- Passes a robot motor's torque to the first gear of a reducer, in oil: 48 N m peak in both directions, up to 3,640 rpm.
- Mating gear: module 1.5, pressure angle 20°. This part needs 40 straight teeth, 12 mm wide.
- Datum: the shaft's shoulder, with + toward the free end. The teeth lie from 33 to 45 mm.
- Shaft: 24 p6 (24.022 to 24.035 mm), with a relief groove in the first 1.6 mm. Its key is 8 mm wide and its top stands 15 mm from the axis. A retaining-ring groove begins at the 45 mm station.
- The part can be heated to 130 °C for fitting.
- 6,000 a year.

At peak the teeth carry 48 / 0.030 = 1,600 N. Root stress is about 1,600 / (12 x 1.5 x 0.39) = 228 MPa, reversing, before dynamic effects. That and the rolling contact ask for a hard case on a tough core: 16MnCr5, hobbed and case-hardened.

The teeth need only 12 mm, but the grip needs length, so a 44 mm hub carries the bore back to the shoulder. With an H6 bore the fit is at least 0.009 mm tight. Over some 43 mm that holds about 75 N m at a friction of 0.08, so the key only backs it up. The hub leaves 6.2 mm outside the keyway's corners, and the keyway's roof at 15.3 mm clears the key.

Bore and hub face are ground after hardening to bring the teeth back true to the shaft. The flanks stay as hobbed. Each tooth is 0.12 mm thinner than half the pitch, to leave room for distortion, at the price of some backlash.

CAD program (CadQuery, mm):

```python
"""Pinion. The shaft's shoulder lies at z = -10, and the shaft's free end, the front, points to -z."""

from math import acos, cos, degrees, pi, radians, sin, tan
import cadquery as cq

SPIGOT_L = 10
SHAFT_END_D = 24
SHAFT_SHOULDER = -SPIGOT_L
KEY_W = 8
MODULE, TEETH, PRESSURE_ANGLE, BACKLASH = 1.5, 40, 20, 0.12
PINION_FRONT, PINION_FACE = -55, 12
PINION_HUB_D = 44
PINION_KEYWAY_TOP = 15.3


def polar(r, angle):
    return r * cos(radians(angle)), r * sin(radians(angle))


def revolved(*points):
    """A solid of revolution about Z, from (diameter, z) corners."""
    return cq.Workplane("XZ").polyline([(d / 2, z) for d, z in points]).close().revolve(360, (0, 0, 0), (0, 1, 0))


def tooth_gap():
    """The gap between two involute teeth; a tooth stands on +X."""
    pitch_r = MODULE * TEETH / 2
    base_r, root_r, tip_r = pitch_r * cos(radians(PRESSURE_ANGLE)), pitch_r - 1.25 * MODULE, pitch_r + MODULE
    involute = lambda r: tan(acos(base_r / r)) - acos(base_r / r)
    half = lambda r: degrees((pi * MODULE + 2 * BACKLASH) / 4 / pitch_r + involute(r) - involute(pitch_r))
    radii = [base_r + 0.3 + (tip_r - base_r) * k / 4 for k in range(5)]
    middle = 180 / TEETH
    left, right = [[polar(r, middle + side * half(r)) for r in radii] for side in (1, -1)]
    return (
        cq.Workplane("XY")
        .moveTo(*left[0])
        .spline(left[1:], includeCurrent=True)
        .lineTo(*right[-1])
        .spline(right[-2::-1], includeCurrent=True)
        .threePointArc(polar(root_r, middle), left[0])
        .close()
        .val()
    )


PINION_D = MODULE * (TEETH + 2)
PINION_BACK = PINION_FRONT + PINION_FACE


def pinion_profile():
    """Outside of the blank, as (diameter, z) from the front."""
    return [(PINION_D - 1, PINION_FRONT), (PINION_D, PINION_FRONT + 0.5), (PINION_D, PINION_BACK - 0.5), (PINION_D - 1, PINION_BACK),
            (PINION_HUB_D + 4, PINION_BACK), (PINION_HUB_D, PINION_BACK + 2), (PINION_HUB_D, SHAFT_SHOULDER - 1), (PINION_HUB_D - 2, SHAFT_SHOULDER)]


blank = revolved((SHAFT_END_D, PINION_FRONT + 0.3), (SHAFT_END_D + 0.6, PINION_FRONT), *pinion_profile(), (SHAFT_END_D + 2, SHAFT_SHOULDER), (SHAFT_END_D, SHAFT_SHOULDER - 1))

front = cq.Workplane("XY", origin=(0, 0, PINION_FRONT))
gap = tooth_gap()
gaps = front.polarArray(0, 0, 360, TEETH).eachpoint(lambda loc: gap.moved(loc), True).extrude(PINION_FACE)

keyway = cq.Workplane("XY", origin=(0, 0, PINION_FRONT)).box(
    PINION_KEYWAY_TOP, KEY_W, SHAFT_SHOULDER - PINION_FRONT, centered=(False, True, False)
)

result = blank.cut(gaps).cut(keyway)
```
